On top of a wafer-coating head, nitrogen from one supply tube has to reach two upright rubber hoses in equal shares. This part links the three. Heights count from the hoses' top ends.

- Hoses: 4.5 mm bore, upright, axes 87.5 mm apart. The part enters each by 8 mm and must hold by the hose's grip alone, since it is pulled off by hand whenever the shield below is cleaned.
- Supply: a horizontal 316L tube, 4.76 mm outside and 3.36 mm bore, midway between the hoses and square to the plane through them. Its axis is 13 mm up.
- A second tube runs parallel above, its underside 17.6 mm up, and turns down 10 mm outside each hose's axis.
- Flow: 5 L/min of nitrogen, at 0.1 bar or less.
- Two per head, so 200 a year.

Equal shares come from symmetry: a tube bent into an arch, with the supply entering at its middle, gives both hoses the same length and the same single bend.

The tube is 4.76 × 0.7 mm 316L, the same steel as the supply tube that is welded to it. It is 6% larger than the hose's 4.5 mm bore, so the stretched hose grips it and still pulls off by hand.

Height is tight. The crossing's axis is level with the supply, 13 mm above the hoses, which leaves 2.2 mm under the tube above. With a bend radius of 12.7 mm, each leg keeps 8.3 mm of straight tube, just enough for the 8 mm that enters the hose. A radius above 13 mm would put the bend inside the hose.

A 3 mm hole in one wall, at mid-span, lets the nitrogen in. It passes at 83,300 mm³/s / 7.1 mm² = 11.8 m/s, a dynamic pressure of only about 0.8 mbar.

The part in FreeCAD (millimetres):

```python
"""Inner arch. The hoses' top ends, from which heights count, lie at z = 303."""

import math

import FreeCAD as App
import Part
from FreeCAD import Vector

SHEET = 2
PURGE_D, PURGE_WALL = 4.76, 0.7  # 3/16 inch tube: shield nitrogen
BEND_R = 12.7
HALF_W = 63.5
WELL = 34
VENT_IN = WELL + SHEET
VENT_OUT = HALF_W - SHEET
BUSH_X, RISER_PITCH = (VENT_IN + VENT_OUT) / 2, 10
INNER_X = BUSH_X - RISER_PITCH / 2
ARCH_FOOT = 295
INNER_Z = 316
TEE_HOLE = 3


def arch_path(x, z, radius=BEND_R):
    k = radius * (1 - math.sqrt(0.5))  # inset of the middle of each bend
    foot_l, foot_r = Vector(-x, 0, ARCH_FOOT), Vector(x, 0, ARCH_FOOT)
    low_l, low_r = Vector(-x, 0, z - radius), Vector(x, 0, z - radius)
    top_l, top_r = Vector(-x + radius, 0, z), Vector(x - radius, 0, z)
    return Part.Wire([
        Part.LineSegment(foot_l, low_l).toShape(),
        Part.Arc(low_l, Vector(-x + k, 0, z - k), top_l).toShape(),
        Part.LineSegment(top_l, top_r).toShape(),
        Part.Arc(top_r, Vector(x - k, 0, z - k), low_r).toShape(),
        Part.LineSegment(low_r, foot_r).toShape(),
    ])


def tube(path, start, d, wall):
    def rod(r):
        profile = Part.Wire([Part.makeCircle(r, start, Vector(0, 0, 1))])
        return path.makePipeShell([profile], True, False)

    return rod(d / 2).cut(rod(d / 2 - wall))


x = INNER_X
z = INNER_Z

bow = tube(arch_path(x, z), Vector(-x, 0, ARCH_FOOT), PURGE_D, PURGE_WALL)
bow = bow.cut(Part.makeCylinder(TEE_HOLE / 2, PURGE_D, Vector(0, 0, z), Vector(0, 1, 0)))

result = bow
Part.show(result)
```
